- Last gear of a small gearbox, fixed to the output shaft. Datum: its front thrust face, z = 0, z rearward; mm.
- Driven by a 10-tooth pinion: module 0.4, 20°, profile shift +0.35, centre distance 6.6, teeth from z = 0.4 to 3.6. Ratio 2.3:1.
- Shaft: 3.95 journal in front, then a hard knurl (52 HRC) 4.1 across up to z = 2.65, then a shoulder 5.2 across and 0.5 thick. The gear goes on from the front.
- Runs forward against a washer 7 across with a 4.2 bore.
- A fixed pin, 2 across, stands 6.2 from the axis. Its boss, 3.6 across, ends at z = 0.35. A fixed bush flange lies at z = 3.35.
- 0.78 N m for a moment, 0.083 continuous, greased.
- 100,000 a year.

Ratio and centre distance fix 23 teeth. The pinion's shift is matched by -0.35 here, which keeps the tips at 9.7 mm across and 0.34 mm clear of the fixed pin.

The overload puts 0.78 / 0.0046 = 170 N on a tooth, so I want dense alloy steel. Metal injection moulding in 42CrMo4 gives it, with hub, teeth and recess in one shot. The teeth are 2.5 mm wide, and each gap ends in one full round root to keep the notch mild. Tempering to about 36 HRC keeps strength and still lets the harder knurl bite into the 4.03 mm bore.

A hub 6.4 mm across and 0.6 mm high runs on the washer and keeps the teeth about 0.2 mm clear of the pin's boss. The rear face has a recess 5.5 mm across and 0.45 mm deep. The shaft's shoulder lies in it, so it takes almost no extra length. The bore's lead-in is at the rear, where the knurl enters.

The model, in CadQuery:

```python
"""Output gear. Its hub runs on the thrust washer; the shaft's shoulder lies in the recess behind."""

import math
import cadquery as cq

LEAD = 0.3  # lead-in chamfers
DRAFT_CORE = 3
PRESSURE_ANGLE, BACKLASH, ROOT_CLEARANCE = 20, 0.05, 0.12
MODULE = 0.4
SHIFT = 0.35
OUTPUT_TEETH = (23, MODULE, -SHIFT)
GEAR_W = 2.5
GEAR_HUB_D = 6.4
GEAR_HUB_L = 0.6
SEAT_L = 2.65
GEAR_BORE = 4.03
SHOULDER_ROOM_D = 5.5


def tan(degrees):
    return math.tan(math.radians(degrees))


def polar(r, degrees):
    return r * math.cos(math.radians(degrees)), r * math.sin(math.radians(degrees))


def teeth(number, module, shift, z=0):
    """An involute spur gear's outline at height z, with a tooth on +x."""
    pitch = module * number / 2
    base = pitch * math.cos(math.radians(PRESSURE_ANGLE))
    tip, root = pitch + module * (1 + shift), pitch - module * (1 - shift) - ROOT_CLEARANCE
    thickness = module * (math.pi / 2 + 2 * shift * tan(PRESSURE_ANGLE)) - BACKLASH / 2

    def involute(r):
        angle = math.acos(base / r)
        return math.tan(angle) - angle

    gap = math.pi / number - thickness / (2 * pitch) - involute(pitch)  # half the angle between two teeth, on the base circle
    heel = root * math.cos(gap) / (1 - math.sin(gap))  # where the fully rounded root runs tangent into the flank
    radii = [base + (tip - base) * (k / 4) ** 1.5 for k in range(5)]
    flank = [(r, math.degrees(thickness / (2 * pitch) + involute(pitch) - involute(r))) for r in radii]
    step, foot = 360 / number, flank[0][1]

    outline = cq.Workplane("XY", origin=(0, 0, z)).moveTo(*polar(heel, -foot))
    for at in (k * step for k in range(number)):
        rising = [polar(r, at - half) for r, half in flank]
        falling = [polar(r, at + half) for r, half in reversed(flank)]
        outline = (
            outline.lineTo(*rising[0])
            .spline(rising[1:], includeCurrent=True)
            .threePointArc(polar(tip, at), falling[0])
            .spline(falling[1:], includeCurrent=True)
            .lineTo(*polar(heel, at + foot))
            .threePointArc(polar(root, at + step / 2), polar(heel, at + step - foot))
        )
    return outline.close()


top = GEAR_HUB_L + GEAR_W

hub = (
    cq.Workplane("XZ")
    .polyline([
        (0, 0),
        (GEAR_HUB_D / 2, 0),
        (GEAR_HUB_D / 2 + GEAR_HUB_L * tan(DRAFT_CORE), GEAR_HUB_L),
        (0, GEAR_HUB_L),
    ])
    .close()
    .revolve(360, (0, 0, 0), (0, 1, 0))
)

# the bore with its lead-in, and the shoulder's recess
bore = (
    cq.Workplane("XZ")
    .polyline([
        (0, 0),
        (GEAR_BORE / 2, 0),
        (GEAR_BORE / 2, SEAT_L - LEAD),
        (GEAR_BORE / 2 + LEAD, SEAT_L),
        (SHOULDER_ROOM_D / 2, SEAT_L),
        (SHOULDER_ROOM_D / 2 + (top - SEAT_L) * tan(DRAFT_CORE), top),
        (0, top),
    ])
    .close()
    .revolve(360, (0, 0, 0), (0, 1, 0))
)

result = teeth(*OUTPUT_TEETH, z=GEAR_HUB_L).extrude(GEAR_W).union(hub).cut(bore)
```
